A snow blade is lifted by a ram whose 12 mm pin passes through two upright lugs, 44 mm apart, on the blade's back; that makes 1,000 lugs a year, all in slush and salt. Take as datum the blade's back at the middle height of a 30 mm square tube that runs along it: when the ram lifts, the pin stands 56 behind and 40 below, and when the ground pushes the blade up, the pin must be free to move 20 mm further, forward and 36° downward. The ram lifts with 2,000 N and at rest holds up to 4,000 N, back and up along that same line, shared by both lugs.

Lifting and floating are both done by one slot. It is 12.5 wide and 31.9 long, lies at 36°, and has its upper end where the lifting pin stands. The ram pulls against that end. If a bump raises the blade, the lug rises and the pin runs 20 mm down the slot.

The lug is laser-cut from 4 mm S235, which welds readily. Its share of 2,000 N presses on 12 × 4 mm with 42 MPa. Above the slot's end 12.7 mm of plate remains, and shear on the two planes there is only about 20 MPa.

A notch lets the lug sit over the square tube, so it is welded to both tube and blade, and the pull goes into the tube and not just into thin sheet. The notch is 31 high, as one of exactly 30 won't go over a tube that measures 30.5, as a 30 mm tube may; the welds fill the gap. The outline tapers from the blade to a rounded nose round the slot.

CAD program (FreeCAD, mm):

```python
"""Ram lug. The ram lifts by the upper end of the slot; where the ground lifts the blade, its pin runs on and the blade floats.

The origin is the pivot about which the blade swings up, with x forward and z up; the brief's datum lies at x = 253, z = 5.
"""

import math
import FreeCAD as App
import Part
from FreeCAD import Vector


def polar(length, angle, start=Vector(0, 0, 0)):
    a = math.radians(angle)
    return start + Vector(length * math.cos(a), 0, length * math.sin(a))


PLATE = 4
PIN_D = 12
PIN_FIT = 0.1
PLOUGH_T = 3
PLOUGH_REACH = 256
PLOUGH_KNEES = (-28, 77)
PLOUGH_TUBE = 30
SADDLE_H = 31  # a 30 mm tube may measure 30.5
PLOUGH_TUBE_Z = 5
RAM_PIN = Vector(197, 0, -35)
FLOAT, FLOAT_WAY, FLOAT_SLOT_W = 20, -36, 12.5  # slots along the ram, in which the blade rides 60 up over the ground
PLOUGH_BACK = PLOUGH_REACH - PLOUGH_T


def plate(wire):
    """A plate of the wire's outline, centred on y = 0."""
    face = Part.Face(wire)
    face.translate(Vector(0, -PLATE / 2, 0))
    return face.extrude(Vector(0, PLATE, 0))


def outline(*corners):
    """A plate with corners (u, v) or (u, v, radius)."""
    points = [Vector(c[0], 0, c[1]) for c in corners]
    shape = plate(Part.makePolygon(points + points[:1]))
    for u, v, radius in (c for c in corners if len(c) == 3):
        edges = [e for e in shape.Edges if e.CenterOfMass.distanceToPoint(Vector(u, 0, v)) < 0.001]
        shape = shape.makeFillet(radius, edges)
    return shape


def slot(length, width, spot, angle=0):
    r = width / 2
    a = polar(r - length / 2, angle, spot)
    b = polar(length / 2 - r, angle, spot)
    a1, a2 = polar(r, angle + 90, a), polar(r, angle - 90, a)
    b1, b2 = polar(r, angle + 90, b), polar(r, angle - 90, b)
    return plate(Part.Wire([
        Part.LineSegment(a1, b1).toShape(),
        Part.Arc(b1, polar(r, angle, b), b2).toShape(),
        Part.LineSegment(b2, a2).toShape(),
        Part.Arc(a2, polar(-r, angle, a), a1).toShape(),
    ]))


def tube_saddle():
    """The notch by which the lug sits over the square tube."""
    return Part.makeBox(PLOUGH_TUBE + PLOUGH_T, PLATE, SADDLE_H,
                        Vector(PLOUGH_BACK - PLOUGH_TUBE, -PLATE / 2, PLOUGH_TUBE_Z - SADDLE_H / 2))


x, z = RAM_PIN.x, RAM_PIN.z
lug = outline((x - 26, z - 4, 14), (x + 18, z - 38, 14), (PLOUGH_BACK, PLOUGH_KNEES[0] - 8), (PLOUGH_BACK, 45), (PLOUGH_BACK - PLOUGH_TUBE, 32, 12))
lug = lug.cut(slot(FLOAT + PIN_D - PIN_FIT, FLOAT_SLOT_W, polar(FLOAT / 2, FLOAT_WAY, RAM_PIN), angle=FLOAT_WAY))
lug = lug.cut(tube_saddle())

result = lug
Part.show(result)
```
